48 a year are needed of a guide that lines up the two halves of a stamping tool close to its punches.

- A hardened 40 mm pin enters from above at every stroke, 30 times a minute, and passes right through.
- The guide is pressed into a 50 mm H7 bore through a plate 45 mm thick.
- Nothing may stand above the plate's top, where sheet metal lies.
- Below the bore lies another plate with a 43 mm opening for the pin; its rim can carry the guide.
- The pin should run with about 0.02 mm of play once the guide is in place.
- Oil from the strip is always present.

Between a 40 mm pin and a 50 mm bore there is a 5 mm wall, which suits bearing tube. I turn it from 100Cr6, harden it to 60 HRC and grind it inside and out.

The outside is 50.04 mm for the press fit in a bore of 50.00 mm. H7 allows a bore of up to 50.025 mm, where only 0.015 mm of interference would remain and the pin would have about 0.04 mm of play. So I measure each bore and grind the outside of its guide 0.04 mm larger. Pressing in squeezes the bore, by an estimated 0.03 mm, so I grind it to 40.05 mm to end near 40.02 mm. The first one fitted should be gauged to confirm that.

The length is 44.8 mm, which keeps the top 0.2 mm below the plate's face. The lower end starts at 48.4 mm and reaches full diameter after 3 mm, so it enters the bore straight. That end still stands on a ring 2.7 mm wide around the 43 mm opening and cannot creep down. A 1.5 mm chamfer at the top of the bore catches the pin.

CAD program (OpenSCAD, mm):

```openscad
// Guide bush.

$fn = 96;

GUIDE_FIT = 0.04;
DIE_T = 45;
GUIDE_D = 50;
POST_D = 40;
BUSH_H = DIE_T - 0.2;  // no bush stands over the die's face
GUIDE_BORE = POST_D + 0.05;  // closes by 0.03 when pressed in

// A piece revolved about z from the corners [diameter, z] of its section.
module turned(profile) {
    rotate_extrude()
        polygon([for (p = profile) [p[0] / 2, p[1]]]);
}

// The corners of a 15 degree lead-in at z = 0.
function lead_in(d) = [[d - 1.6, 0], [d, 3]];

d = GUIDE_D + GUIDE_FIT;

turned(concat(
    [[GUIDE_BORE, 0]],
    lead_in(d),
    [[d, BUSH_H], [GUIDE_BORE + 3, BUSH_H], [GUIDE_BORE, BUSH_H - 1.5]]
));
```
